Cleaners undo four of these by hand to take the cover off an ice caddy, so 12,000 are needed a year. Each turns a stainless M6 × 35 hexagon bolt (head 10 mm across flats, 4 mm high), whose end must reach 27 mm past the face that the grip clamps.

Measured from the bolt's axis on that face, the pocket round the grip extends 40 mm to each side, 29 mm up and 20 mm down; outward there is 60 mm of room. The clamped wall is polyethylene with a 10 mm hole. Expect about 1 N m from wet fingers, daily washing and occasional knocks.

A 35 mm bolt that must show 27 mm leaves 8 mm inside the grip, so its head sits 8 mm above the clamping face. I press phenolic round the head: it is hard, stands washing, and the hexagon keys the bolt against turning. At least 3.5 mm of phenolic surrounds the head's corners.

The grip is a 24 mm ball on a waisted neck, 26 mm long in all. The ball leaves 8 mm for fingers on the tight lower side and more elsewhere. Being smooth, it is easy to wipe but gives wet fingers less hold than ribs would.

At the base a 22 mm collar covers the 10 mm hole even with the bolt off centre. A torque of 1 N m clamps with at most 1 / (0.2 × 0.006) = 830 N, less what the bolt's nylon locking patch takes. Over the collar's 300 mm² that averages under 3 MPa on the polyethylene. The mould parts along the axis.

The model, in CadQuery:

```python
"""Knob."""

import math

import cadquery as cq

COVER_INSERT = (6, 12, 10)
KNOB_D = 24
KNOB_L = 26
COLLAR_D = 22
STUD_L = 35
STUD_SUNK = 8


def make_bolt(d, length):
    """ISO 4017 hexagon bolt."""
    flats, head = {6: (10, 4), 8: (13, 5.3)}[d]
    shank = cq.Workplane("XY").circle(d / 2).extrude(-length)
    return cq.Workplane("XY").polygon(6, flats / math.cos(math.pi / 6)).extrude(head).union(shank)


# Rounded corner, radius 1, between the collar's rim and its cone
turn = math.atan2(COLLAR_D / 2, 9 - 2.5)
setback = math.tan(turn / 2)
arc_x, arc_z = COLLAR_D / 2 - 1, 2.5 - setback

collar = (
    cq.Workplane("XZ")
    .moveTo(0, 0)
    .lineTo(3, 0)
    .lineTo(COLLAR_D / 2, 0.1)
    .lineTo(COLLAR_D / 2, arc_z)
    .threePointArc(
        (arc_x + math.cos(turn / 2), arc_z + math.sin(turn / 2)),
        (arc_x + math.cos(turn), arc_z + math.sin(turn)),
    )
    .lineTo(0, 9)
    .close()
    .revolve(360, (0, 0, 0), (0, 1, 0))
)

ball = cq.Workplane("XY", origin=(0, 0, KNOB_L - KNOB_D / 2)).sphere(KNOB_D / 2)

# The ball meets the collar's cone in a circle at about z = 4.6
knob = (
    collar.union(ball)
    .edges(cq.selectors.NearestToPointSelector((0, 0, 4.6)))
    .fillet(1)
    .cut(make_bolt(COVER_INSERT[0], STUD_L).translate((0, 0, STUD_SUNK)))
)

result = knob
```
